- Carries two foam rollers that hold the user's feet down during sit-ups on a weight bench.
- Datum: the middle of the bench's arm, which is 50 mm wide. The piece passes through the arm in 25.5 mm holes and may turn there.
- Each roller is 178 mm long and starts 26 mm from the datum. Its bore is 22 mm unstretched, and it must grip well enough to stay put and keep the piece centred.
- A plastic cap with a 2 mm head closes each end and finishes level with the roller's outer end.
- Load: 500 N upward, at worst all at one end.
- Sweat can creep in under the foam.
- 10,000 a year.

Two rollers and their caps set the length: 2 x (26 + 178 - 2) = 404 mm. The holes call for stock 25 mm tube, which leaves 0.5 mm to slide through and turn. It also stretches the foam's bore by 3 mm, and that grip holds the rollers without glue or pins.

What remains to settle is the wall. With 500 N at one end, 177 mm from the arm's face, a 1.5 mm wall gives 500 x 177 / 614 mm³ = 144 MPa in mild steel that yields at 235 MPa. A 1 mm wall would see about 203 MPa, too near yield for feet that jerk.

The tube is sawn square and has no holes or bends. Powder coat protects it under the foam. The open ends take the caps.

The model, in CadQuery:

```python
"""Roller tube."""

import cadquery as cq

SQUARE = (50, 50, 2, 12)
ROLLER_TUBE = (25, 1.5)
ROLLER_L = 178
PLUG_HEAD = 2
ROLLER_X = SQUARE[0] / 2 + 1
ROLLER_TUBE_L = 2 * (ROLLER_X + ROLLER_L - PLUG_HEAD)

d, wall = ROLLER_TUBE
length = ROLLER_TUBE_L

tube = (
    cq.Workplane("XY")
    .circle(d / 2)
    .circle(d / 2 - wall)
    .extrude(length / 2, both=True)
)

result = tube
```
